- The outer wall of a round slurry basin that hangs in the top of a lapping machine's cabinet.
- Datum: the deck's upper face. The deck's opening is 1324 mm across; the iron top below it is open to 1328 mm. The basin is lowered in from above.
- A flat rim, 6 mm thick, lies on the deck round the wall and carries the basin.
- Inside stands a loose splash guard, 1316 mm across, its lower edge at -21 mm. It stands on four small rests welded to the inside of the wall. The wall keeps it in place sideways.
- The basin's floor, 3 mm thick, is cut to fit the wall. It slopes, so its upper face meets the wall at -22 mm on one side and -50 mm on the other.
- Load: floor, guard and up to 28 litres of slurry, about 70 kg together.
- Wet with alumina slurry; must not leak.
- 40 a year.

Between the guard and the deck's opening there are only 4 mm on each side. The wall is a hoop of 2 mm sheet, 1318 mm inside and 1322 mm outside. That leaves 1 mm to the guard, which it keeps centred, and 1 mm to the deck's edge, so the basin still drops in.

It is 61 mm high. The top ends level with the rim, at +6 mm, so the two can be joined without a ledge. The bottom is at -55 mm, 2 mm below the underside of the floor at its lowest point, which leaves an edge for the weld. One straight strip thus serves a sloping floor, with no slanted cut.

The load decides nothing: 700 N on a hoop 4147 mm long is 0.17 N for each millimetre.

The strip is stainless 304, against the wet. It is rolled and welded shut, which needs no tool of its own for 40 a year.

The model, in CadQuery:

```python
"""Basin wall. Here z = 0 is its lower edge, 55 mm below the deck's upper face."""

import cadquery as cq

DECK_Z = 930
GUARD_D = 1316
BASIN_D = GUARD_D + 6
BASIN_T = 2
BASIN_RIM_T = 6
BASIN_WALL_Z = 875

result = (
    cq.Workplane("XY")
    .circle(BASIN_D / 2)
    .circle(BASIN_D / 2 - BASIN_T)
    .extrude(DECK_Z + BASIN_RIM_T - BASIN_WALL_Z)
)
```
